- The main pointer of a dial indicator; one turn is 1 mm, so it has to be read to a hundredth of a turn.
- Datum: its shaft's axis and its own rear face.
- Scale: black ticks 0.22 mm wide on a pale dial, from 22 to 25 mm radius, 0.7 mm behind the datum face.
- Hub: a 1.6 mm shank goes through the hand and is riveted over behind it to 2.3 mm. The gap for the hand is 0.2 mm.
- Clear window: its rim is 0.7 mm in front of the datum face. A wall stands at 25 mm radius.
- At rest only 0.013 N mm of spring torque holds the gears to one side. The hand's own weight should use less than a fifth of that, whichever way the gauge is held.
- 50,000 a year.

For a clean reading the tip must overlap the ticks and be about as narrow as they are. It reaches 24.2 mm and ends 0.24 mm wide, which can still be blanked from 0.2 mm strip. From there it widens to 1.1 mm at the shaft.

Weight matters more than strength. The pointer side alone would pull with about 0.0024 N mm, close to a fifth of the spring's torque. A tail 10.2 mm long, widest near its end at 1.7 mm, takes back over a third of that. What is left is about 0.0015 N mm, or 12%.

A 3.4 mm boss round the 1.6 mm hole gives the rivet metal to clamp on.

I blank it from DC01 steel strip in one hit and blacken it, so that it stands out against the pale dial without a layer of paint.

CAD program (FreeCAD, mm):

```python
"""Long hand."""

import FreeCAD as App
import Part
from FreeCAD import Vector

LONG_HAND = [(24.2, 0.12), (0, 0.55), (-3, 0.42), (-7, 0.52), (-9.2, 0.85), (-10.2, 0.12)]  # one flank, tip to tail
LONG_BOSS_D = 3.4
HAND_T = 0.2
HAND_HOLE = 1.6
flank = LONG_HAND
boss_d = LONG_BOSS_D

boss = Part.makeCylinder(boss_d / 2, HAND_T)

points = [Vector(x, y, 0) for x, y in flank + [(x, -y) for x, y in flank[::-1]]]
outline = Part.makePolygon(points + [points[0]])
blade = Part.Face(outline).extrude(Vector(0, 0, HAND_T))

hole = Part.makeCylinder(HAND_HOLE / 2, HAND_T + 2, Vector(0, 0, -1))
piece = blade.fuse(boss).cut(hole).removeSplitter()

result = piece
Part.show(result)
```
